- Keeps the outer rings of a ball screw's thrust bearing pair in their housing.
- Datum: the screw's axis, and the bearing's outer face as z = 0.
- Bearing: 40 mm outside; its turning inner ring is 26 mm across. The outer ring stands 0.3 mm proud of the housing's floor.
- It lies in a round chamber 64 mm in diameter.
- A locknut 28 mm across turns with the screw, from z = 0 to 13.
- A coupling 40 mm across turns above z = 16.
- Four M5 cap screws on a 51 mm circle pass down through it and the housing into the machine.
- Thrust: 4.8 kN at peak, either way.
- 80 a year; enclosed and lightly greased.

Everything here is round, so I turn the ring from S235 bar, bore it, part it off and face the back. Blackening is enough inside a closed chamber.

The outside is 63 mm, an easy fit in the 64 mm chamber; the bearing, not this ring, centres the screw. The bore is 33 mm. It clears the locknut by 2.5 mm all round and leaves a 3.5 mm wide band on the bearing's outer ring. Since that ring stands 0.3 mm proud, the screws clamp the bearing before the retainer can touch the floor.

The screw heads lie only 1.25 mm outside the coupling's radius, so I keep them below it: 8 mm plus a 5 mm head ends at z = 13, 3 mm under the coupling.

Strength allows it only if the screws are tightened gently, because all their clamping force passes through the ring to the bearing. That force acts 7.25 mm inside the screw circle and tries to roll the ring into a cone. The ring's cross-section resists it, at a screw hole with (15 - 5.5) x 8² / 6 = 101 mm³. Fully tightened, M5 screws of class 8.8 pull about 7 kN each, 28 kN in all: 28,000 x 7.25 / 2π / 101 = 320 N/mm², too much for S235 bar of this size, which yields at 215. So I tighten them to 2.5 N m, with thread locker. That gives about 2.5 kN each, 10 kN in all, twice the thrust. Even with the whole thrust added, it is 14,800 x 7.25 / 2π / 101 = 169 N/mm². Each screw's share of the thrust is 1.2 kN.

CAD program (build123d, mm):

```python
"""Retainer."""

import math
from build123d import *

RIGHT = (1, 0, 0)
BACK = (0, 1, 0)
UP = (0, 0, 1)


def ring(diameter, angles=(45, 135, 225, 315)):
    return [(diameter / 2 * math.cos(math.radians(a)), diameter / 2 * math.sin(math.radians(a))) for a in angles]


CLEAR = {3: 3.4, 4: 4.5, 5: 5.5, 6: 6.6, 8: 9, 10: 11}
LEAD_IN = 0.5
SHOULDER_D = 33
CHAMBER_D = 64
RETAINER_T = 8
RETAINER_RING = 51


def on(point, normal, along=None):
    """The place at point whose z is normal and whose x is along."""
    return Location(Plane(point, x_dir=along or (RIGHT if abs(normal[0]) < 0.5 else BACK), z_dir=normal))


def holes(way, points, diameter, depth):
    """Holes from the face that looks that way."""
    with Locations(*[on(p, way) for p in points]):
        Hole(diameter / 2, depth)


def half_section(points):
    """What a turned piece is revolved from: (diameter, z) round its outline."""
    with BuildSketch(Plane.XZ) as section:
        Polygon(*[(d / 2, z) for d, z in points], align=None)
    return section.sketch


outside = CHAMBER_D - 1
with BuildPart() as retainer:
    revolve(half_section([(SHOULDER_D, 0), (outside - 1, 0), (outside, LEAD_IN), (outside, RETAINER_T), (SHOULDER_D, RETAINER_T)]))
    holes(UP, [(x, y, RETAINER_T) for x, y in ring(RETAINER_RING)], CLEAR[5], RETAINER_T)

result = retainer.part
```
